We need a conductor from a battery's main fuse to its two plus terminals: 157 A, no fan, 1,000 a year.

Zero is midway between the terminal posts, on their lower faces; y runs to the lid, z up.

- Posts: 16 mm faces at y ±60, each with an M8 thread from below.
- Fuse: one flat blade, bolted from the lid's side onto a face at y 85.2. The M8 bolt is at x −1.1, z −20, with its thread in your part. The fuse's round body, 33 mm across, begins 12.5 mm from that bolt toward −x.

All bolts get 12 N m. The part hangs in a bay with leads and earthed steel around it, so live surface between the joints must be covered. It is fitted from below before the fuse.

The posts face down and the fuse faces the lid, so the part needs two faces at right angles. One bend in a 25 × 3 mm copper bar gives both. Its 75 mm² carries 157 A at 2.1 A/mm².

The flat leg is 157.7 mm long and lies under both posts, with 9 mm holes for the M8 bolts. At its end the bar turns down into a tab, with a reamed 10.5 mm hole for an M8 clinch nut. The fuse can then be changed from the lid's side with one spanner.

The nut's hole sits 1.1 mm off the tab's centre line. That keeps the leg straight under the posts, while the tab's edge is 11.4 mm from the bolt and clears the fuse's body by 1.1 mm.

The bar is laser cut, bent, tinned and epoxy coated between the joints, which stay bare. The nut is pressed in last.

The model, in FreeCAD:

```python
"""Positive bar. From the fuse to both red terminals.

Zero is on the tab's fuse face and the leg's underside: y 85.2, z -3 in the brief's measure. x is the same.
"""

import FreeCAD as App
import Part
from FreeCAD import Vector

X, Y = Vector(1, 0, 0), Vector(0, 1, 0)
SIDES = (-1, 1)
CLEAR = {3: 3.4, 4: 4.5, 5: 5.5, 6: 6.6, 8: 9}
CLINCH_HOLE = {3: 4.2, 4: 5.4, 5: 6.4, 8: 10.5}
DEPTH = 250
HEIGHT = 705
SHEET = 2
UNDER_Y = -DEPTH / 2
FLOOR_Y = UNDER_Y + SHEET
CEILING = HEIGHT - SHEET
CELL_H = 204.6
POLE_H = 2.6
FLOOR_LINER_T = 1
CELL_Y = FLOOR_Y + FLOOR_LINER_T
POLE_Y = CELL_Y + CELL_H + POLE_H  # all bars that are bolted from the lid's side lie on this plane
PLUS_X = 163
TERMINAL_PITCH = 120
BAR_W = 25
BAR_T = 3
BAR_CORNER = 3
INSULATOR_H = 25
BAR_TOP = CEILING - INSULATOR_H  # level of the posts' lower faces
JOINT_Z = BAR_TOP - 20  # the row of M8 joints that face the lid
FUSE_PITCH = 46.8
FUSE_ROOM = 24  # for its body, between this bar's tab and the one that holds the fuse's far end
FUSE_BAR_X = PLUS_X - BAR_W - FUSE_ROOM
FUSE_X = (FUSE_BAR_X + PLUS_X) / 2
FUSE_XS = (FUSE_X - FUSE_PITCH / 2, FUSE_X + FUSE_PITCH / 2)


def spread(pitch, count, middle=0):
    """Evenly spaced values about a middle."""
    return [middle + (k - (count - 1) / 2) * pitch for k in range(count)]


def edges_at(shape, points):
    """The edges whose centres lie at the points."""
    return [e for e in shape.Edges if any(e.CenterOfMass.distanceToPoint(p) < 1e-4 for p in points)]


def tab_bar(long, rise, aside=0):
    """A bar that lies on z = 0 and runs to -y. At y = 0 it turns up or down into a tab with the seat of an M8 clinch nut at x = aside, z = rise."""
    way = 1 if rise > 0 else -1
    tip = rise + way * BAR_W / 2
    outer, inner = (0, BAR_T) if way > 0 else (BAR_T, 0)
    section = [(-long, outer), (0, outer), (0, tip), (-BAR_T, tip), (-BAR_T, inner), (-long, inner)]
    points = [Vector(-BAR_W / 2, y, z) for y, z in section]
    bar = Part.Face(Part.makePolygon(points + points[:1])).extrude(X * BAR_W)

    # the bend
    bar = bar.makeFillet(BAR_T, edges_at(bar, [Vector(0, -BAR_T, inner)]))
    bar = bar.makeFillet(2 * BAR_T, edges_at(bar, [Vector(0, 0, outer)]))

    # the corners at both ends
    corners = [Vector(side * BAR_W / 2, y, z) for side in SIDES for y, z in ((-long, BAR_T / 2), (-BAR_T / 2, tip))]
    bar = bar.makeFillet(BAR_CORNER, edges_at(bar, corners))

    return bar.cut(Part.makeCylinder(CLINCH_HOLE[8] / 2, 3 * BAR_T, Vector(aside, -2 * BAR_T, rise), Y))


TAB_DROP = JOINT_Z - (BAR_TOP - BAR_T)

bar = tab_bar(POLE_Y + (TERMINAL_PITCH + BAR_W) / 2, TAB_DROP, aside=FUSE_XS[1] - PLUS_X)
for y in spread(TERMINAL_PITCH, 2, -POLE_Y):
    bar = bar.cut(Part.makeCylinder(CLEAR[8] / 2, 3 * BAR_T, Vector(0, y, -BAR_T)))

result = bar
Part.show(result)
```
